- Job: the front half of a toy robot's egg-shaped body, 109 mm across at its widest. It carries half of each shoulder, the neck and a circuit board.
- Datum: desk level and the body's upright axis. The rear half meets it on the plane through axis and shoulders.
- Floor: a disc of 43.1 mm radius, 19.5 to 21.5 mm up at its rim. It must not turn in the shell. A 2 mm lug on it, 24 mm to the robot's left and with its front 27 mm ahead of the axis, takes a screw 28 mm up.
- Shoulders: axes 30° above level, through points 42.5 mm out and 83.5 mm up. Each collar has a 22 mm neck with flats 21 mm apart, and a 28 mm flange inside.
- Head: a neck 15.9 mm wide reaching 8 mm forward, seated 99.4 mm up.
- Board: 48 × 35 mm, upright, centred 61.5 mm up, 36 mm ahead of the axis.
- Arms and head must stay in place while the rear is off.
- Load: 67 N on a hand, 60 mm from the shoulder.
- Moulds without slides. 100,000 a year.

With the seam through the shoulder axes, every opening is a half opening, and the shell leaves an open-and-shut mould. I mould it in ABS with a 1.6 mm wall.

The shoulders decide the wall. 67 N × 60 mm is 4 N m, which the 28 mm flange passes on as a couple of about 144 N. Round the flange the wall is 2.4 mm, but under it, where it presses, only 1.6 mm. I still expect local stress near the yield of ABS, so this gets tested on first mouldings.

The floor's rim sits in a groove between a lip and a rib, and a 3 mm key keeps it from turning. Small barbs at the seam, 0.6 mm high with 45° flanks, hold collars and head until the rear is on, and a pull frees them.

Four 5 mm posts take the rear's screws and a fifth the floor's. Two posts and two pegs carry the board. A lip from 25 to 61 mm up laps the seam. The raised apron and panel lines are styling.

The model, in CadQuery:

```python
"""Torso front."""

from math import cos, radians, sin, sqrt, tan
import cadquery as cq

WALL = 1.6
DRAFT, FINE_DRAFT = 1.0, 0.6  # walls; long posts and bores
LINE_W, LINE_DEPTH = 0.6, 0.4  # moulded panel lines
PILOT_D = 1.8
BOSS_D = 5
CATCH, CATCH_H = (1.2, 1.6), 0.6  # barbs at the chest's seam keep collars and head in place while the back is off: across, along y; high
CHEST_SCREW = (24, 28, 27)
FLOOR_Z, FLOOR_TOP, FLOOR_R, LEDGE_R = 19.6, 21.4, 43.1, 41
EGG_R, EGG_OFFSET, EGG_Z = 63, 8.5, 51.5  # the side is one arc, its centre beyond the axis
TORSO_Z, TORSO_TOP = 18, 101.6
SADDLE = (16, 21, 2.2)  # the head's seat: half widths of floor and rim, depth
NECK_W = 16
NECK_DEEP = 8
HEAD_CATCH_X = 24
TORSO_SCREWS = [(-39.5, 32, 16), (39.5, 32, 16), (-17, 90, 21.5), (17, 90, 21.5)]  # x, z, post ahead of the seam
APRON_H, BIB_H, CLIP_H, BEVEL, SIDE_BEVEL = 1.0, 0.5, 1.5, 0.8, 0.1
APRON_NECK = [(0, 86.7), (9.4, 88), (15, 91), (17.5, 95)]
APRON_SIDE = [(17.5, 95), (20.5, 87), (23.2, 80), (25.6, 71), (28.3, 63), (33, 55), (37.8, 46), (40, 36), (39.4, 27.5)]
APRON_ARCH = [(21, 27.5), (18.8, 29), (17.6, 32.4), (15.6, 37.6), (10.3, 42.8), (0, 45.2)]
BIB = [(-13.5, 98.2), (-9.5, 94.2), (0, 92.2), (9.5, 94.2), (13.5, 98.2)]
CHEST_LINES = [[(24.2, 80.5), (28, 81.7), (32.4, 84.4), (35, 87.2), (36, 89.6)], [(26.8, 70.3), (32, 72.2), (35, 75.6), (35.2, 79.6), (34.4, 83.4)], [(32.1, 77.6), (32.7, 80), (32.4, 82.7)]]
THIGH_LINE = [(31.4, 55), (31.4, 45), (26.6, 38.6), (24.4, 41.5), (21.8, 37), (21.8, 29.6)]
RIVET_AT, RIVET_D, CLIP_AT, CLIP_SIZE = (27, 45), 2.2, (20.6, 88), (5.4, 1.9)
BELLY_Z, BELLY_R, BELLY_DEPTH = 35, 6.6, 0.7
BOARD_T = 1.2
BOARD_Y = -36
BOARD_Z = 61.5
BOARD_SCREWS, BOARD_PEGS = [(-20.5, 12), (20.5, -14)], [(21, 14), (-21, -14)]
SHOULDER_X, SHOULDER_Z, SHOULDER_TILT = 42.5, 83.5, 30
COLLAR_T = 1.4
COLLAR_L = 5.2
COLLAR_NECK, COLLAR_FLATS, COLLAR_FLANGE, COLLAR_CATCH_X = 22, 21, 28, 13.3  # a wide neck keeps the flanges short, for a load on the hand
SHOULDER_PAD = 0.8  # the torso's wall is so much thicker round the flange


def rad(angle):
    return cos(radians(angle)), sin(radians(angle))


LEFT_AT = cq.Location((SHOULDER_X, 0, SHOULDER_Z), (0, 1, 0), 90 - SHOULDER_TILT)
BOARD_AT = cq.Location(cq.Plane((0, BOARD_Y, BOARD_Z), (-1, 0, 0), (0, 1, 0)))
SEAM = cq.Location(cq.Plane((0, 0, 0), (1, 0, 0), (0, -1, 0)))  # x across, y up, z into the front


def placed(at, body):
    return cq.Workplane(obj=body.val().moved(at))


def turned(points):
    """A solid of revolution about z through (radius, z) points."""
    return cq.Workplane("YZ").polyline(points).close().revolve(360, (0, 0, 0), (0, 1, 0))


def post(at, root, tip, d, draft=FINE_DRAFT):
    """A round post or core pin along z, d across at its tip and wider toward its root."""
    d_root = d + 2 * abs(tip - root) * tan(radians(draft))
    return turned([(0, root), (d_root / 2, root), (d / 2, tip), (0, tip)]).translate((at[0], at[1], 0))


def pin(z0, z1, d):
    return cq.Workplane("XY", origin=(0, 0, z0)).circle(d / 2).extrude(z1 - z0)


def pilot(at, mouth, floor, d=PILOT_D):
    """The hole for a thread-forming screw, drafted from its mouth."""
    return post(at, mouth, floor, d + 0.08 - 2 * abs(floor - mouth) * tan(radians(FINE_DRAFT)))


def block(at, root, tip, length, width, draft=DRAFT):
    """A drafted rib or pocket ahead of the seam, of these sizes at its tip."""
    grow = abs(tip - root) * tan(radians(draft))
    return (
        cq.Workplane("XZ", origin=(at[0], -root, at[1]))
        .rect(length + 2 * grow, width + 2 * grow)
        .workplane(offset=tip - root)
        .rect(length, width)
        .loft(ruled=True)
    )


def mirrored(points):
    return [(-x, y) for x, y in points]


def spaced(run, step):
    """Evenly spaced points on a smooth run."""
    curve = cq.Edge.makeSpline([cq.Vector(*p) for p in run])
    count = max(round(curve.Length() / step), 2)
    return [curve.positionAt(k / count) for k in range(count + 1)]


def aside(before, point, after, amount):
    """A point of a path moved to its left, mitred at a corner."""
    come, go = (point - before).normalized(), (after - point).normalized()
    return point + cq.Vector(0, 0, 1).cross(come + go) * (amount / (1 + come.dot(go)))


def lap(z0, z1):
    """The front shell's lip between two heights."""
    band = cq.Workplane("XY").box(140, 1.7, z1 - z0, centered=False).translate((-70, -0.5, z0))
    return egg(0.02 - WALL / 2).cut(egg(0.02 - WALL)).intersect(band)


def saddle(lift):
    """All above the head's seat on the torso, lifted; it falls away from the seam."""
    floor, rim, depth = SADDLE
    half = [(floor, TORSO_TOP - depth + lift), (rim, TORSO_TOP + lift), (70, TORSO_TOP + lift), (70, 220)]
    slope = -tan(radians(FINE_DRAFT))
    outline = cq.Wire.makePolygon([cq.Vector(x, 2, z - 2 * slope) for x, z in half + mirrored(half)[::-1]], close=True)
    return cq.Workplane(obj=cq.Solid.extrudeLinear(outline, [], cq.Vector(0, -70, 70 * slope)))


FLOOR_KEY = 3  # a rib in the front shell's groove clocks the floor


def egg(grow=0.0):
    """The torso's skin, moved out by grow."""
    start, middle, end = [(-EGG_OFFSET + (EGG_R + grow) * c, EGG_Z + (EGG_R + grow) * s) for c, s in map(rad, (-40, 10, 60))]
    return (
        cq.Workplane("YZ")
        .moveTo(*start)
        .threePointArc(middle, end)
        .lineTo(0, end[1])
        .lineTo(0, start[1])
        .close()
        .revolve(360, (0, 0, 0), (0, 1, 0))
    )


SHOULDER_FLAT = -COLLAR_T - 0.1


def shoulder_flat(inset):
    """All outside the left shoulder's flat, inset; it leans in from the seam."""
    outside = cq.Workplane("XY").box(500, 500, 250, centered=(True, True, False))
    return placed(LEFT_AT * cq.Location((0, 0, SHOULDER_FLAT - inset), (1, 0, 0), FINE_DRAFT), outside)


def torso_body(inset):
    """The front of the torso with its top and its shoulder flats, inset."""
    flat = shoulder_flat(inset)
    behind = cq.Workplane("XY").box(500, 250, 500, centered=(True, False, True)).translate((0, 1 if inset else 0, 0))
    return egg(-inset).cut(behind).cut(saddle(-inset)).cut(flat).cut(flat.mirror("YZ"))


NECK_TOP = TORSO_TOP - SADDLE[2]


def collar_neck(z0, z1, grow):
    """The collar's neck, with two flats that clock it in the seam."""
    return pin(z0, z1, COLLAR_NECK + 2 * grow).intersect(cq.Workplane("XY").box(COLLAR_FLATS + 2 * grow, 30, 30))


def catch(x, level):
    """A barb that ends at the seam and stands on z = level, its flank at 45 degrees so that a pull frees it."""
    wide, long, high = CATCH[0], CATCH[1] + 0.1, CATCH_H
    section = [(0, -0.3), (0, high), (high - long, high), (-long, 0), (-long, -0.3)]
    return cq.Workplane("YZ", origin=(x - wide / 2, 0, level)).polyline(section).close().extrude(wide)


def torso_half():
    lip = turned([(LEDGE_R, 10), (60, 10), (60, FLOOR_Z), (FLOOR_R + 0.4, FLOOR_Z - 0.1), (LEDGE_R, FLOOR_Z - 0.4)])
    rib = turned([(LEDGE_R + 0.4, FLOOR_TOP + 0.4), (FLOOR_R + 1.6, FLOOR_TOP + 0.02), (50, FLOOR_TOP), (50, FLOOR_TOP + 2.6), (LEDGE_R + 0.4, FLOOR_TOP + 1.4)])
    pad = shoulder_flat(WALL + SHOULDER_PAD).cut(placed(LEFT_AT, pin(-COLLAR_L, 0, COLLAR_FLANGE + 0.5)))
    cavity = torso_body(WALL).cut(lip).cut(rib).cut(pad).cut(pad.mirror("YZ"))  # the floor's groove lies between lip and rib
    collar = placed(LEFT_AT, collar_neck(-COLLAR_L, 0, 0.05))
    z0, z1 = NECK_TOP - 4, NECK_TOP + 1
    return (
        torso_body(0)
        .cut(cavity)
        .cut(turned([(0, 0), (50, 0), (50, TORSO_Z + 0.55), (38, TORSO_Z - 0.4), (0, TORSO_Z - 0.4)]))
        .cut(collar)
        .cut(collar.mirror("YZ"))
        .cut(block((0, (z0 + z1) / 2), 0, NECK_DEEP + 0.1, NECK_W + 0.1, z1 - z0, draft=FINE_DRAFT))
    )


def on_chest(point, level):
    """The point of the torso's front that lies at (x, z), so high above the skin."""
    x, z = point.x, point.y
    return cq.Vector(x, -sqrt((sqrt((EGG_R + level) ** 2 - (z - EGG_Z) ** 2) - EGG_OFFSET) ** 2 - x * x), z)


def panel(runs, low, high):
    """All inside an outline on the chest, its edge bevelled between two heights; the runs (points, step, bevel) go anticlockwise and meet in corners."""
    runs = [[(p, bevel) for p in spaced(run, step)[:-1]] for run, step, bevel in runs]
    points = [entry for run in runs for entry in run]
    threes = list(zip(points[-1:] + points, points, points[1:] + points[:1]))
    rings = [[on_chest(aside(a, p, b, max(before, bevel) * (level - low) / (high - low)), level) for (a, before), (p, bevel), (b, _) in threes] for level in (low - 0.3, high + 0.3)]
    wires = []
    for ring in [[cq.Vector(p.x, -12, p.z) for p in rings[0]], *rings, [cq.Vector(p.x, -60, p.z) for p in rings[1]]]:
        ring, edges = ring + ring[:1], []
        for run in runs:
            edges.append(cq.Edge.makeSpline(ring[:len(run) + 1], parameters=list(range(len(run) + 1))))
            ring = ring[len(run):]
        wires.append(cq.Wire.assembleEdges(edges))
    return cq.Workplane(obj=cq.Solid.makeLoft(wires, True))


def groove(points, level, ruled=False):
    """A panel line of V section along points of the chest."""
    path = [points[0] * 2 - points[1], *points, points[-1] * 2 - points[-2]]
    section = [(LINE_W, level + LINE_DEPTH), (0, level - LINE_DEPTH), (-LINE_W, level + LINE_DEPTH)]
    wires = [cq.Wire.makePolygon([on_chest(aside(*three, side), high) for side, high in section], close=True) for three in zip(path, path[1:], path[2:])]
    return cq.Workplane(obj=cq.Solid.makeLoft(wires, ruled))


def across(half):
    return half[:0:-1] + mirrored(half)


hem = [APRON_ARCH[0], APRON_SIDE[-1]]
apron = [(across(APRON_NECK), 6, BEVEL), (mirrored(APRON_SIDE), 6, SIDE_BEVEL), (mirrored(hem)[::-1], 3, BEVEL), (across(APRON_ARCH[::-1])[::-1], 2.5, BEVEL), (hem, 3, BEVEL), (APRON_SIDE[::-1], 6, SIDE_BEVEL)]
belly = [([(BELLY_R * c, BELLY_Z + BELLY_R * s) for c, s in map(rad, range(180, 361, 30))], 3, -BEVEL), ([(BELLY_R, BELLY_Z), (-BELLY_R, BELLY_Z)], 3, -BEVEL)]
clip = (
    cq.Workplane("XZ", origin=(CLIP_AT[0], -12, CLIP_AT[1]))
    .transformed(rotate=(0, 0, 30))
    .rect(*CLIP_SIZE)
    .extrude(48)
    .edges("|Y")
    .fillet(0.6)
)

shell = torso_half()
inside = egg(-WALL / 2)
pads = [(panel(apron, 0, APRON_H), APRON_H), (panel([(BIB, 4, BIB_H), ([BIB[-1], BIB[0]], 4, BIB_H)], 0, BIB_H), BIB_H)]
for pad, high in pads + [(clip, CLIP_H), (clip.mirror("YZ"), CLIP_H)]:
    shell = shell.union(pad.intersect(egg(high)).cut(inside))
shell = shell.cut(panel(belly, -BELLY_DEPTH, 0).cut(egg(-BELLY_DEPTH)))

thigh = [cq.Vector(*a) + (cq.Vector(*b) - cq.Vector(*a)) * part for a, b in zip(THIGH_LINE, THIGH_LINE[1:]) for part in (0, 0.5)] + [cq.Vector(*THIGH_LINE[-1])]
rivet_at = on_chest(cq.Vector(*RIVET_AT), APRON_H)
outward = rivet_at - cq.Vector(0, 0, EGG_Z)
rivet = cq.Location(cq.Plane(rivet_at, cq.Vector(0, 0, 1).cross(outward), outward))
lines = [groove(spaced(line, 2.5), 0) for line in CHEST_LINES] + [groove(thigh, APRON_H, True)]
lines.append(placed(rivet, turned([(RIVET_D / 2 - LINE_W, LINE_DEPTH), (RIVET_D / 2, -LINE_DEPTH), (RIVET_D / 2 + LINE_W, LINE_DEPTH)])))
for line in lines:
    shell = shell.cut(line).cut(line.mirror("YZ"))

shell = shell.union(lap(25, 61))
shell = shell.union(block((0, FLOOR_Z + 0.9), 50, LEDGE_R + 0.5, FLOOR_KEY, 3).intersect(inside))
barbs = [placed(LEFT_AT, catch(x * COLLAR_CATCH_X, SHOULDER_FLAT)) for x in (-1, 1)] + [catch(HEAD_CATCH_X, TORSO_TOP)]
for barb in barbs:
    shell = shell.union(barb).union(barb.mirror("YZ"))

# the screw posts, trimmed to the wall that they stand on, and their pilot holes
screws = TORSO_SCREWS + [CHEST_SCREW]
posts = [placed(SEAM, post(at, 50, at[2], BOSS_D)) for at in screws]
posts += [placed(BOARD_AT, post(at, -20, 0, BOSS_D)) for at in BOARD_SCREWS]
posts += [placed(BOARD_AT, post(at, -20, 0, 3.6)) for at in BOARD_PEGS]
for body in posts:
    shell = shell.union(body.intersect(inside))
for at in BOARD_PEGS:
    shell = shell.union(placed(BOARD_AT, post(at, 0, BOARD_T + 0.8, 1.9, 2)))
pilots = [placed(SEAM, pilot(at, at[2], at[2] + 13.5)) for at in screws]
pilots += [placed(BOARD_AT, pilot((x, y), 0, on_chest(cq.Vector(x, BOARD_Z + y), -WALL).y - BOARD_Y)) for x, y in BOARD_SCREWS]
for hole in pilots:
    shell = shell.cut(hole)

result = shell
```
